A 440 g vacuum gauge hangs on a chamber's KF16 port (ISO 2861), and this part is the gauge's half of that joint: 30 mm across, with a centring ring entering 2.5 mm deep on a 17.2 mm diameter, and a clamp bearing at 15° on its back from 3 mm behind the sealing face, where a snap-on shipping cap also grips. An alloy 625 tube, 12.7 mm outside and 9.5 mm inside, begins 12.7 mm behind the sealing face and must join it with a helium leak below 1e-9 mbar l/s. We need 10,000 a year, for nitrogen, argon, oxygen and dry chlorine at up to 3 bar absolute and 0 to 50 °C, and each must survive a brief 150 N sideways shove 117 mm behind the sealing face.

The sideways shove is the load that counts. It bends the neck where the taper ends, 5.3 mm behind the sealing face: 150 N x 111.7 mm / 138 mm³ is about 121 MPa. 316L yields at 170 MPa or more, stands dry chlorine and welds to alloy 625. A 1 mm fillet eases the corner at that section.

The part is turned from bar, stub and bore first. The sealing face and its recess follow in one chucking, so the centring ring sits square to the face. Turning marks run round the face, so none leads across the seal.

The stub has the tube's own 12.7 mm outside and 9.5 mm bore. An orbital butt weld therefore meets 1.6 mm of wall on both sides, and the bore has no step. The weld lies 7.4 mm beyond the end of the taper, away from the surface on which the clamp bears.

The model, in OpenSCAD:

```openscad
// Flange.

$fn = 96;
eps = 0.01;

FLANGE_L = 12.7;
KF_D = 30;
KF_RIM = 3;
KF_RECESS = 17.2;
KF_RECESS_H = 2.5;
KF_TAPER = 15;
KF_FILLET = 1;
TUBE_D = 12.7;
TUBE_BORE = 9.5;

root = [TUBE_D / 2, KF_RIM + (KF_D - TUBE_D) / 2 * tan(KF_TAPER)];

// Centre of the fillet between the taper and the tube
fillet_centre = root + KF_FILLET * [1, (1 - sin(KF_TAPER)) / cos(KF_TAPER)];
fillet_steps = 24;

module body() {
    rotate_extrude()
        polygon(concat(
            [[0, 0], [KF_D / 2, 0], [KF_D / 2, KF_RIM]],
            [for (i = [0 : fillet_steps])
                let (a = 270 - KF_TAPER - i * (90 - KF_TAPER) / fillet_steps)
                fillet_centre + KF_FILLET * [cos(a), sin(a)]],
            [[TUBE_D / 2, FLANGE_L], [0, FLANGE_L]]
        ));
}

difference() {
    body();
    translate([0, 0, -eps])
        cylinder(d = KF_RECESS, h = KF_RECESS_H + eps);
    translate([0, 0, -eps])
        cylinder(d = TUBE_BORE, h = FLANGE_L + 2 * eps);
}
```
